The base of a mains-powered dock carries a control board and a power supply, straight under the outlet of an 850 W suction motor. They need a lid that keeps exhaust, dust and fingers away. Datum: dock's centre plane on the floor; y rearward, back of the dock at y 347; mm.

- Inside: boards covering x -100 to 102, y 267 to 329, mounted at z 14; parts up to z 34, leads looping up to z 45.
- Base: a level frame at z 14 under the lid's edge. Three corners stand 1.5 above it, with outer faces at x ±102.8, y 335.3 and, at x 102.8 only, y 263.2.
- Screw posts for 2.9 mm screws: (±110, 301), z 14.
- Motor housing above: z 57.
- Leads out at the front: one of 4 mm at x 15, z 16; a flat bunch of five thin leads at x -98, z 16, 5 wide, 2 high. At the back: a 6 mm cord at x 9, z 18.
- Flame-retardant, to IEC 60335. 50,000 a year.

Mains parts need an enclosure that doesn't feed a fire and that opens only with a tool. Flame-retardant ABS, moulded as one open box and held by two screws, does both.

The box measures 210 x 76.5 mm and stands from z 14 to 48. With a 2 mm roof its inside ends at z 46, just above the highest leads. Outside, 9 mm remain under the motor housing for the exhaust to spread.

The 2 mm walls drop over the three raised corners of the base with about 0.2 mm of play. These guide the box into place. The screws have 0.15 mm of play to each side in their 3.2 mm holes, less than the corners leave, so they fix its place as well as hold it down.

Leads leave through notches open at the rim. All wiring can therefore be finished first, and the cover simply lowered over it. The notch at x 15 is 0.2 mm larger than its lead. The cord's has the same play above and at the sides, but leaves 1 mm open beneath, down to the frame, and the flat bunch fills only part of its 6 x 4 mm notch. In all about 40 mm² stay open, so little air gets in. The walls have draft, and the notches lie at the parting, so the mould needs no slides.

The model, in CadQuery:

```python
"""Electronics cover."""

from math import acos, cos, sin

import cadquery as cq

WALL = 2
DRAFT = 1
BIG_CLEAR = 3.2
CORD_AT = (9, 18)
BOX_X = 105
BOX_Y = (261, 337.5)
BOX_Z = (14, 48)
BOX_SCREWS = [(110, 301), (-110, 301)]
TURBINE_LEAD_D = 4
TURBINE_LEAD_X = 15
LOW_LEADS_X = -98
CORD_D = 6
CLAMP_Z = CORD_AT[1] + CORD_D / 2


def box_plan(inset=0):
    return (
        cq.Sketch()
        .rect(2 * (BOX_X - inset), BOX_Y[1] - BOX_Y[0] - 2 * inset)
        .vertices()
        .fillet(4 - inset)
    )


def screw_lug(low):
    """The outline of a taut band round two circles, as a plate."""
    (ax, y), ra, rb = BOX_SCREWS[0], 3.6, 5
    bx = 0.94 * ax
    spread = acos((rb - ra) / (ax - bx))
    c, s = cos(spread), sin(spread)
    return (
        cq.Workplane("XY", origin=(0, 0, low))
        .moveTo(bx + rb * c, y - rb * s)
        .lineTo(ax + ra * c, y - ra * s)
        .threePointArc((ax + ra, y), (ax + ra * c, y + ra * s))
        .lineTo(bx + rb * c, y + rb * s)
        .threePointArc((bx - rb, y), (bx + rb * c, y - rb * s))
        .close()
        .extrude(WALL)
    )


def notch(x, w, z, y):
    """An opening in the rim with rounded top corners, 4 long from y."""
    low = BOX_Z[0]
    corners = [
        (x - w / 2 - 0.3, low - 1),
        (x + w / 2 + 0.3, low - 1),
        (x + w / 2, z),
        (x - w / 2, z),
        (x - w / 2 - 0.3, low - 1),
    ]
    profile = cq.Sketch().polygon(corners).vertices(">Y").fillet(1.9)
    return cq.Workplane("XZ", origin=(0, y, 0)).placeSketch(profile).extrude(-4)


def make_electronics_cover():
    """Keeps the turbine's exhaust and the loose leads off the mains parts. Cord and leads leave by notches in its rim.."""
    low, top = BOX_Z
    base = cq.Workplane("XY", origin=(0, sum(BOX_Y) / 2, low))
    lug = screw_lug(low)
    cavity = base.placeSketch(box_plan(WALL)).extrude(top - WALL - low, taper=DRAFT)
    holes = (
        cq.Workplane("XY", origin=(0, 0, low))
        .pushPoints(BOX_SCREWS)
        .circle(BIG_CLEAR / 2)
        .extrude(WALL)
    )
    return (
        base.placeSketch(box_plan())
        .extrude(top - low, taper=DRAFT)
        .union(lug)
        .union(lug.mirror("YZ"))
        .cut(cavity)
        .cut(notch(TURBINE_LEAD_X, TURBINE_LEAD_D + 0.2, low + TURBINE_LEAD_D + 0.2, BOX_Y[0] - 1))
        .cut(notch(LOW_LEADS_X, 6, low + 4, BOX_Y[0] - 1))
        .cut(notch(CORD_AT[0], CORD_D + 0.2, CLAMP_Z + 0.2, BOX_Y[1] - 3))
        .cut(holes)
    )


result = make_electronics_cover()
```
